Oil mist is taken out of compressed helium by a thick sleeve of wound glass fibre, lying on its side in a pressure vessel. Design the part that supports this sleeve from within and feeds the gas into it.

The sleeve has a 44 mm bore, is 108 mm across and 190 mm long as fitted. One end sits against a 2 mm stainless plate, which also has to carry your part. The other end is shut by a blank disc. Through the plate, on the axis, comes a gas pipe of 9.53 mm, which reaches 24 mm into the bore.

Gas should enter the fibre over its whole length, and slowly, so that it does not tear oil along. Expect 1.7 g/s of helium at 20 bar, with mineral oil in it. The vessel is welded shut for life. One per unit, 400 units a year.

Gas arrives through one small pipe and has to spread over 190 mm of fibre. A perforated tube does this and holds the sleeve's bore open at the same time.

The tube is 44 mm outside, as the bore of the fibre, and 190 mm long, so it reaches from plate to disc. With a 1.5 mm wall its inside is 41 mm, which leaves ample room round the gas pipe.

It has 24 holes of 12 mm, in six evenly spaced rows of four. Their area is 24 × 113 = 2,710 mm². Helium at 20 bar and 300 K weighs 3.2 kg/m³, so 1.7 g/s is 0.53 l/s, and it passes the holes at only 0.2 m/s. Almost 20 mm of solid tube remains between rows to carry the fibre.

Tube is sawn to length and drilled in an indexing jig, which needs no press tool at 400 a year. 304 stainless can be welded to the plate and does not rust inside a vessel that is never opened.

The model, in CadQuery:

```python
"""Separator core."""

from math import cos, radians, sin
import cadquery as cq


def polar(r, angle, z=0):
    return cq.Vector(r * cos(radians(angle)), r * sin(radians(angle)), z)


CORE_D = 44
ELEMENT_L = 190
CORE = (CORE_D, 1.5, 4, 12)


def sleeve(d, bore, length):
    return cq.Workplane("XY").circle(d / 2).circle(bore / 2).extrude(length)


def perforated_tube(d, wall, holes, hole_d):
    tube = sleeve(d, d - 2 * wall, ELEMENT_L)
    angles = [360 * (k + 0.5) / holes for k in range(holes)]
    rows = [(ELEMENT_L * (row + 0.5) / 6, 0) for row in range(6)]
    for a in angles:
        # local x runs up the tube, the normal points outward
        side = cq.Plane(origin=polar(d / 2, a), xDir=(0, 0, 1), normal=polar(1, a))
        tube = tube.cut(cq.Workplane(side).pushPoints(rows).circle(hole_d / 2).extrude(5, both=True))
    return tube


result = perforated_tube(*CORE)
```
